Inside the robot's upper arm, a servo motor drives the elbow through a toothed belt. Design the piece that holds this motor and lets a fitter set the belt.

The datum is the centre of four M6 threads, 74 across the arm and 134 along it, in two machined ledges. The ledges and the floor beneath them leave a gap of 110 along the arm. The motor's flange is 90 square and 10 thick, and sits in that gap with its face level with the ledges. It has an 80 mm pilot and four M6 clearance holes on a 100 mm circle, and is screwed on from its own side. Its pulley, 48 across, is already on the shaft when the motor goes in.

In its working place the motor's axis lies 4 from the datum, away from the elbow. From there it must move 4 further away to tighten and 12 back to slacken. The belt pulls with 310 N, 28 from the ledges. With its travel, the piece has 110 × 190 to move in. Yearly need: 200.

The motor has to slide 16 mm in all and then stay put, so I use a flat plate with four slots, clamped on the ledges. It is mild steel S235, 100 × 166 × 8, cut by laser and blackened.

The slots are 6.6 wide with 16 mm between end centres, on the ledges' 74 × 134 pattern. They run along the arm, the way the belt pulls. The motor's screws come from its own side, so the plate carries their threads. At 8 mm it gives an M6 more than its own diameter of thread.

The 80 mm hole locates the motor. Laser cutting leaves stock there, and the hole is bored in the same set-up that taps the four M6, so pilot and threads agree. The pulley passes through it with 16 mm to spare all round. The belt's moment is only 310 × 0.028 = 9 N m, which four clamped M6 hold easily.

The part in FreeCAD (millimetres):

```python
"""Belt motor plate.

The origin is on the motor's axis, in the face that lies on the ledges; in the working place that is 4 from the datum, away from the elbow.
y runs along the arm, and z points from the motor to its pulley.
"""

import math
import FreeCAD as App
import Part
from FreeCAD import Vector

CLEARANCE = {3: 3.4, 4: 4.5, 5: 5.5, 6: 6.6, 8: 9, 12: 13.5, 16: 18}
ARM_MOTOR = {"pilot": 80, "pcd": 100, "screw": 6}
BELT_PLATE = (100, 166, 8)
BELT_SCREWS = (74, 134)
BELT_SLACKEN = 12
BELT_TIGHTEN = 4


def circle(pcd, count, start=0):
    """Places on a bolt circle."""
    angles = [math.radians(start + 360 * k / count) for k in range(count)]
    return [Vector(pcd / 2 * math.cos(a), pcd / 2 * math.sin(a), 0) for a in angles]


def slot(x, y, travel, width, height):
    """A slot along y, centred on x, y."""
    r = width / 2
    low, high = y - travel / 2, y + travel / 2
    a, b = Vector(x + r, low, 0), Vector(x + r, high, 0)
    c, d = Vector(x - r, high, 0), Vector(x - r, low, 0)
    outline = Part.Wire([
        Part.LineSegment(a, b).toShape(),
        Part.Arc(b, Vector(x, high + r, 0), c).toShape(),
        Part.LineSegment(c, d).toShape(),
        Part.Arc(d, Vector(x, low - r, 0), a).toShape(),
    ])
    return Part.Face(outline).extrude(Vector(0, 0, height))


def motor_screws(servo):
    return circle(servo["pcd"], 4, 45)


def belt_plate_blank():
    """Its slots let the motor slide to tighten the belt."""
    length, width, height = BELT_PLATE
    blank = Part.makeBox(length, width, height, Vector(-length / 2, -width / 2, 0))
    corners = [e for e in blank.Edges if e.BoundBox.ZLength > height / 2]
    blank = blank.makeFillet(8, corners)
    cutters = [Part.makeCylinder(ARM_MOTOR["pilot"] / 2, height)]
    for x in (-BELT_SCREWS[0] / 2, BELT_SCREWS[0] / 2):
        for y in (-BELT_SCREWS[1] / 2, BELT_SCREWS[1] / 2):
            cutters.append(slot(x, y, BELT_SLACKEN + BELT_TIGHTEN, CLEARANCE[6], height))
    return blank.cut(cutters)


plate = belt_plate_blank()
plate = plate.cut([Part.makeCylinder(ARM_MOTOR["screw"] / 2, BELT_PLATE[2], place) for place in motor_screws(ARM_MOTOR)])

result = plate
Part.show(result)
```
